A toy's handset is switched on by a small slide switch on its circuit board, and a thumb needs something to push. Heights are from the board's top, positions from the switch's centre.

The switch's body ends at 4.5 mm. Its lever, 2 mm along the travel and 1.5 mm across, stands up to 6.5 mm and moves 1 mm each way from the centre. The handset's shell has a window over it, 11.6 mm along the travel and 6.6 mm across, with its outer face at 7.2 mm. Under the shell, round the window, is a recess 17 × 8.2 mm with its roof at 6.1 mm.

The piece must stay in when the handset is shaken, move freely, and leave no open gap in the window at either end. It shouldn't catch in a pocket. 100,000 a year.

Retention and the closed window both come from one feature: a flange 1 mm thick and 14.4 × 7.6 mm, under the shell. Pushed 1 mm to either side, it still reaches 0.4 mm past the window's end. It lies between 4.8 and 5.8 mm, which leaves 0.3 mm over the switch and 0.3 mm under the roof, so it doesn't drag.

The block that fills the window is 8.8 mm long. With 2 mm of travel it keeps 0.4 mm at each end, so the switch sets the stops and not the shell. It stands 0.4 mm above the shell, and a ridge of 1 mm more gives the thumb its hold.

Underneath, a pocket 1.7 mm deep takes the lever. Four small ribs crush against it, so the slider presses on and follows without slack. It is ABS, injection moulded and parted at its underside.

The model, in FreeCAD:

```python
"""Slider. About the switch's lever."""

import math
import FreeCAD as App
import Part
from FreeCAD import Vector

DRAFT = 0.7
CRUSH, CRUSH_W = 0.1, 0.45      # ribs that grip in a press fit: how far each is too tight, and its root
SWITCH_BODY = (8.6, 4.5, 4.4)
SWITCH_LEVER = (2, 4, 1.5)
HANDSET_FACE = 7.2
SLIDER_WINDOW = (11.6, 6.6)
SLIDER_FLANGE, SLIDER_PLAY = 1, 0.3             # over the switch and under the roof
SLIDER_SEAT = SWITCH_BODY[1] + SLIDER_PLAY


def rect(x0, x1, y0, y1, r, z):
    """The outline as a wire, with its corners rounded."""
    m = r * (1 - math.sqrt(0.5))
    corners = [
        [(x0, y0 + r), (x0 + m, y0 + m), (x0 + r, y0)],
        [(x1 - r, y0), (x1 - m, y0 + m), (x1, y0 + r)],
        [(x1, y1 - r), (x1 - m, y1 - m), (x1 - r, y1)],
        [(x0 + r, y1), (x0 + m, y1 - m), (x0, y1 - r)],
    ]
    ends = [[Vector(x, y, z) for x, y in corner] for corner in corners]
    edges = []
    for here, after in zip(ends, ends[1:] + ends[:1]):
        edges.append(Part.Arc(*here).toShape())
        edges.append(Part.LineSegment(here[-1], after[0]).toShape())
    return Part.Wire(edges)


def slope(z0, z1, draft=DRAFT):
    return abs(z1 - z0) * math.tan(math.radians(draft))


def pad(x0, x1, y0, y1, r, z0, z1, draft=DRAFT):
    """An extrusion that narrows from z0 to z1."""
    by = slope(z0, z1, draft)
    lower = rect(x0, x1, y0, y1, r, z0)
    upper = rect(x0 + by, x1 - by, y0 + by, y1 - by, r - by, z1)
    return Part.makeLoft([lower, upper], True, True)


def polygon(points, z):
    return Part.makePolygon([Vector(x, y, z) for x, y in points + points[:1]])


def crush_rib(root, tip):
    """A ridge along z that stands CRUSH past the mating face x = 0, and runs out toward its tip."""
    section = [(-0.15, -CRUSH_W / 2), (CRUSH, -0.05), (CRUSH, 0.05), (-0.15, CRUSH_W / 2)]
    run_out = tip - math.copysign(0.5, tip - root)
    ridge = Part.Face(polygon(section, root)).extrude(Vector(0, 0, run_out - root))
    end = [(min(x, -0.08), y) for x, y in section]
    return ridge.fuse(Part.makeLoft([polygon(section, run_out), polygon(end, tip)], True, True))


def lever_pocket(body, mouth, floor):
    """Grips a slide switch's lever with a rib on each side."""
    x, _, y = (size / 2 for size in SWITCH_LEVER)
    body = body.cut(Part.makeBox(2 * x + 0.04, 2 * y + 0.04, floor - mouth, Vector(-x - 0.02, -y - 0.02, mouth)))
    for k, face in enumerate((x, y, x, y)):
        rib = crush_rib(floor, mouth).translated(Vector(-face, 0, 0))
        body = body.fuse(rib.rotated(Vector(0, 0, 0), Vector(0, 0, 1), 90 * k))
    return body.removeSplitter()


width, height = SLIDER_WINDOW
SLIDER_OUTLINE = rect(-width / 2 - 1.4, width / 2 + 1.4, -height / 2 - 0.5, height / 2 + 0.5, 1, SLIDER_SEAT)

slider = Part.Face(SLIDER_OUTLINE).extrude(Vector(0, 0, SLIDER_FLANGE))
slider = slider.fuse(pad(-width / 2 + 1.4, width / 2 - 1.4, -height / 2 + SLIDER_PLAY, height / 2 - SLIDER_PLAY, 1.3,
                         SLIDER_SEAT, HANDSET_FACE + 0.4)).removeSplitter()
slider = slider.fuse(pad(-width / 2 + 1.5, -1.4, -height / 2 + 0.4, height / 2 - 0.4, 1,
                         HANDSET_FACE + 0.4, HANDSET_FACE + 1.4, 5)).removeSplitter()
slider = lever_pocket(slider, SLIDER_SEAT, SWITCH_BODY[1] + 2.02)

result = slider
Part.show(result)
```
